A pendulum's arbor comes out through the face of an instrument to carry a needle. The bush there is its front bearing, and its tip is seen. Heights are from the bulkhead.

- Arbor: 2 mm across up to a flat shoulder of 1.4 mm at 26.9, then a 0.77 mm pivot that runs on to 32.2. It can move 0.3 mm forward, no more, before the bush stops it.
- The needle's collet begins at 30.5. The fine pivot should be guarded up to there.
- Lid: acetal, hole 5.85 mm, from 22.5 to 26.5. The bush goes in from behind and must not shift forward.
- Dial: 1 mm thick, rear face at 27, centred on the bush by a 6 mm hole.
- Pendulum weight 0.16 N, shared with a rear bearing that may be out of line by a quarter of a degree.
- Friction as low as it will go; lubricated once.
- Quantity: 3,000 a year.

Low friction against a fine steel pivot, and a tip that looks right, suggest free-cutting brass, turned from bar and reamed.

The bearing itself is a land of only 1 mm length, bored 0.8 mm, which gives 0.03 mm of play. That allows the pivot to tilt by 0.03/1 rad, or 1.7 degrees, so a quarter of a degree of misalignment can't bind it. Behind the land a relief of 2.6 mm clears the arbor's body by 0.3 mm. The land's flat rear face, at 27.2, stops the shoulder.

Outside, a flange of 7.5 mm sits against the lid's rear face and fixes the height. The knurled seat is 5.9 mm, 0.05 mm tight, and runs on to 27.8, where it centres the dial.

A thin stem guards the pivot up to 30, half a millimetre short of the collet. It is 1.6 mm across and bored 0.9 mm, so it doesn't touch the pivot and has a wall of 0.35 mm.

The part in CadQuery (millimetres):

```python
"""Front bush. It bears on a short land, so that the arbor can't bind when the rear bearing is out of line; its stem guards the pivot."""

from math import radians, tan
import cadquery as cq

LID_Z = 22.5
BORE = 0.8
BUSH_D, BUSH_TOP, STEM_TOP = 5, 28.2, 30
STEM_D = 1.6
BUSH_SEAT_D, BUSH_STEP, BUSH_FLANGE_D, BUSH_Z = 5.9, 27.8, 7.5, 21.5
STEM_BORE, RELIEF_D, LAND_Z = 0.9, 2.6, 27.2
DRILL_POINT = 118
LEAD = 0.2


def cone(d):
    """Height of a drill's point."""
    return d / 2 / tan(radians(DRILL_POINT / 2))


BUSH_OUTSIDE = [(STEM_D / 2, STEM_TOP), (STEM_D / 2, BUSH_TOP), (BUSH_D / 2 - LEAD, BUSH_TOP), (BUSH_D / 2, BUSH_TOP - LEAD),
                (BUSH_D / 2, BUSH_STEP), (BUSH_SEAT_D / 2 - LEAD / 2, BUSH_STEP), (BUSH_SEAT_D / 2, BUSH_STEP - LEAD), (BUSH_SEAT_D / 2, LID_Z),
                (BUSH_FLANGE_D / 2, LID_Z), (BUSH_FLANGE_D / 2, BUSH_Z)]

bush = (
    cq.Workplane("XZ")
    .polyline([*BUSH_OUTSIDE[::-1], (STEM_BORE / 2, STEM_TOP), (STEM_BORE / 2, BUSH_TOP), (BORE / 2, BUSH_TOP - cone(STEM_BORE - BORE)),
               (BORE / 2, LAND_Z), (RELIEF_D / 2, LAND_Z), (RELIEF_D / 2, BUSH_Z)])
    .close()
    .revolve(360, (0, 0, 0), (0, 1, 0))
)

result = bush
```
